A hull-cleaning robot has an open, wet centre bay with a dry electronics room on each side. This part is the wall between them. Heights are from the belly plate's top; distances across are from the middle of the body's depth.

- Closes the space between front and back plates, 184 mm apart.
- Above its wet face the roof panel is 80.8 high. A 6.5 mm rubber cord seals the top, its centre 82.8 high and 8.2 from the wet face.
- A shelf begins 11 from the wet face.
- Screws lie 5 from the wet face. From below: M4 at ±55 and M5 at ±76. From each face plate: M3 at heights 34.5 and 68. A 4 mm pin in the front plate sits at height 12.
- Passes an M12 x 1.5 cable gland, 35 high and 62 toward the back.
- The jet shroud hangs from the M5 screws, which reach 11 into the wall, and pulls each with up to 1,200 N.
- 200 a year, for left and right.

The wall must seal, carry the shroud and take screws in three of its edges, so I mill it from 10 mm aluminium 6061. That thickness leaves 2.5 mm beside an M5 thread. The thread is 13 deep and the screw fills 11 of it, so 1,200 N shears it with only 1,200 / (π × 5 × 11 / 2) = 14 MPa.

At 80 high the top edge stands 2.8 under the cord's centre and squeezes the cord by about 0.45.

A pocket of 64 x 90 mm, 7 deep, saves about 110 g and leaves a 3 mm skin. It ends 45 from the middle, so the gland at 62 and all the edge screws have the full thickness.

Every edge hole lies at mid-thickness, and both ends are drilled alike. The same piece therefore serves left and right.

The model, in CadQuery:

```python
"""Bulkhead, laid flat: x is the height above the belly plate, and y runs from the middle toward the front.
On the right, z = 0 is the wet face. On the left the pocketed face is, so that the gland stays toward the back."""

import cadquery as cq

PITCH = {3: 0.5, 4: 0.7, 5: 0.8, 6: 1, 8: 1.25, 10: 1.5, 12: 1.75, 16: 2}
EDGE_SCREW = 3  # in the edges of plates
EDGE_THREAD = 10
RIGHT = (1, 0, 0)
SIDES = (-1, 1)


def tapped(mouths, d, depth):
    """Blind threads at the workplane's points, along its normal, with the drill running on by three pitches."""
    thread = mouths.circle(d / 2).extrude(depth)
    drill = mouths.circle((d - PITCH[d]) / 2).extrude(depth + 3 * PITCH[d])
    return thread.union(drill)


HALF_DEPTH = 100
BELLY_Z = 107
FACE_T = 8
PANEL_T = 10
BELLY_T = 6
INNER_Y = HALF_DEPTH - FACE_T
POCKET_R = 8.5  # inside corners of milled pockets
PANEL_POCKET_DEPTH = 7  # of the lightening pocket
MID = PANEL_T / 2
BULKHEAD_L = 80
BELLY_SCREW_Y = 55
SHROUD_SCREW_Y = 76  # the shroud hangs from the bulkheads on screws of its own
GLAND_Y = 62
GLAND_Z = 148
GLAND_D = 12
PIN = (4, 10)  # half in the front plate, half in a panel's edge

# where the screws, pocket and pins lie along the panel
SCREWS = (34.5, 68)
POCKET = (8, 72)
POCKET_Y = 45
PIN_X = 12

part = cq.Workplane("XY").box(BULKHEAD_L, 2 * INNER_Y, PANEL_T, centered=(False, True, False))

x0, x1 = POCKET
pocket = (
    cq.Workplane("XY", origin=((x0 + x1) / 2, 0, PANEL_T))
    .rect(x1 - x0, 2 * POCKET_Y)
    .extrude(-PANEL_POCKET_DEPTH)
    .edges("|Z")
    .fillet(POCKET_R)
)
part = part.cut(pocket)

# screws and pins in the front and back edges
for side in SIDES:
    edge = cq.Workplane(cq.Plane(origin=(0, side * INNER_Y, MID), xDir=RIGHT, normal=(0, -side, 0)))
    part = part.cut(tapped(edge.pushPoints([(x, 0) for x in SCREWS]), EDGE_SCREW, EDGE_THREAD))
    part = part.cut(edge.center(PIN_X, 0).circle((PIN[0] + 0.1) / 2).extrude(PIN[1] / 2 + 1))

# cable gland
gland = (
    cq.Workplane("XY")
    .center(GLAND_Z - BELLY_Z - BELLY_T, -GLAND_Y)
    .circle(GLAND_D / 2)
    .extrude(PANEL_T)
)
part = part.cut(gland)

# belly and shroud screws in the lower edge
lower_edge = cq.Workplane("YZ", origin=(0, 0, MID))
part = part.cut(tapped(lower_edge.pushPoints([(side * BELLY_SCREW_Y, 0) for side in SIDES]), 4, 12))
part = part.cut(tapped(lower_edge.pushPoints([(side * SHROUD_SCREW_Y, 0) for side in SIDES]), 5, 13))

result = part
```
